Two screw-driven torch lifters stand side by side on a back plate 124 mm wide, 12 mm thick and 590 mm high, and need a cover against spatter and grinding dust. Their moving rams reach 105 mm ahead of the plate's front face and leave through the bottom, so that end must stay open; a separate lid closes the top. The plate has M4 threads in both side edges, at mid-thickness, 40, 250 and 550 mm above its lower end. The hot work is never nearer than 400 mm below. The cover carries no load beyond knocks and is taken off for greasing; we make 60 a year.

Closing three sides of a tall box while leaving both ends open takes one sheet with two bends. The cover is a U of 1.5 mm DC01, laser-cut, bent and powder-coated black.

Inside it measures 124 mm, so its sides lie against the edges of the back plate and the plate holds it square. The sides run the full 12 mm to the plate's rear face, which puts the six 4.5 mm holes over the threads. With three button-head screws a side, it pulls off forward without disturbing the lifters.

The front wall's inner face stands 110.5 mm ahead of the plate, 5.5 mm clear of the rams. The cover is 590 mm high, the same as the plate, so the lid can rest on both. Thin steel was preferred to plastic because spatter would melt into plastic.

The part in build123d (millimetres):

```python
"""Lifter hood."""

import math
from build123d import *

UP = (0, 0, 1)
LEFT = (-1, 0, 0)
CLEAR = {3: 3.4, 4: 4.5, 5: 5.5, 6: 6.6, 8: 9, 10: 11, 12: 13.5, 16: 17.5}


def grid(xs, ys, zs):
    return [(x, y, z) for x in xs for y in ys for z in zs]


def level(spots, x=None, y=None, z=None):
    """The same hole pattern on another face."""
    return [tuple(v if new is None else new for v, new in zip(spot, (x, y, z))) for spot in spots]


LIFTER_W = 124
LIFTER_H = 590
LIFTER_T = 12
LIFTER_D = 112
HOOD_T, HOOD_HOLES = 1.5, grid([LIFTER_W / 2], [LIFTER_T / 2], (40, 250, 550))


def facing(spot, way):
    """A place whose +z points along way."""
    return Location(Plane(origin=spot, z_dir=way))


def bosses(spots, way, d, length, mode=Mode.ADD):
    with Locations(*(facing(spot, way) for spot in spots)):
        Cylinder(d / 2, length, align=(Align.CENTER, Align.CENTER, Align.MIN), mode=mode)


def holes(spots, way, d, depth):
    bosses(spots, way, d, depth, Mode.SUBTRACT)


def outline(corners):
    """A sketch through corners (u, v), or (u, v, radius) where they are rounded."""
    area = sum(a[0] * b[1] - b[0] * a[1] for a, b in zip(corners, [*corners[1:], corners[0]]))
    corners = list(corners if area > 0 else corners[::-1])
    points, bends = [Vector(c[:2]) for c in corners], []
    for before, corner, after, given in zip([points[-1], *points], points, [*points[1:], points[0]], corners):
        if len(given) > 2 and given[2]:
            a, b = (before - corner).normalized(), (after - corner).normalized()
            half = math.acos(a.dot(b)) / 2
            reach = given[2] / math.tan(half)
            bends.append([corner + a * reach, corner + (a + b).normalized() * given[2] * (1 / math.sin(half) - 1), corner + b * reach])
        else:
            bends.append([corner])
    edges = []
    for bend, following in zip(bends, [*bends[1:], bends[0]]):
        if len(bend) > 1:
            edges.append(Edge.make_three_point_arc(*bend))
        if (following[0] - bend[-1]).length > 1e-6:
            edges.append(Edge.make_line(bend[-1], following[0]))
    return Face(Wire(edges))


def beside(path, t):
    """The line that runs t to the left of a path."""
    ways = [(Vector(b) - Vector(a)).normalized() for a, b in zip(path, path[1:])]
    lefts = [Vector(-w.Y, w.X) for w in (ways[0], *ways, ways[-1])]
    return [tuple(Vector(p) + (a + b) * t / (1 + a.dot(b)))[:2] for p, a, b in zip(path, lefts, lefts[1:])]


def rounded(path, left, right):
    """A path with the radius left at its left turns and right at its right turns."""
    turns = [(Vector(b) - Vector(a)).cross(Vector(c) - Vector(b)).Z for a, b, c in zip(path, path[1:], path[2:])]
    return [path[0], *((*p, left if turn > 0 else right) for p, turn in zip(path[1:], turns)), path[-1]]


def folded(path, t, r):
    """The section of sheet t thick, bent to an inside radius r; the metal lies left of the path."""
    return outline(rounded(path, r + t, r) + rounded(beside(path, t), r, r + t)[::-1])


def along_z(sketch, z, mode=Mode.ADD):
    extrude(Plane.XY.offset(min(z)) * sketch, abs(z[1] - z[0]), dir=UP, mode=mode)


half = LIFTER_W / 2 + HOOD_T
with BuildPart() as hood:
    along_z(folded([(-half, LIFTER_T), (-half, -LIFTER_D), (half, -LIFTER_D), (half, LIFTER_T)], HOOD_T, HOOD_T), (0, LIFTER_H))
    holes(level(HOOD_HOLES, x=half), LEFT, CLEAR[4], 2 * half)

result = hood.part
```
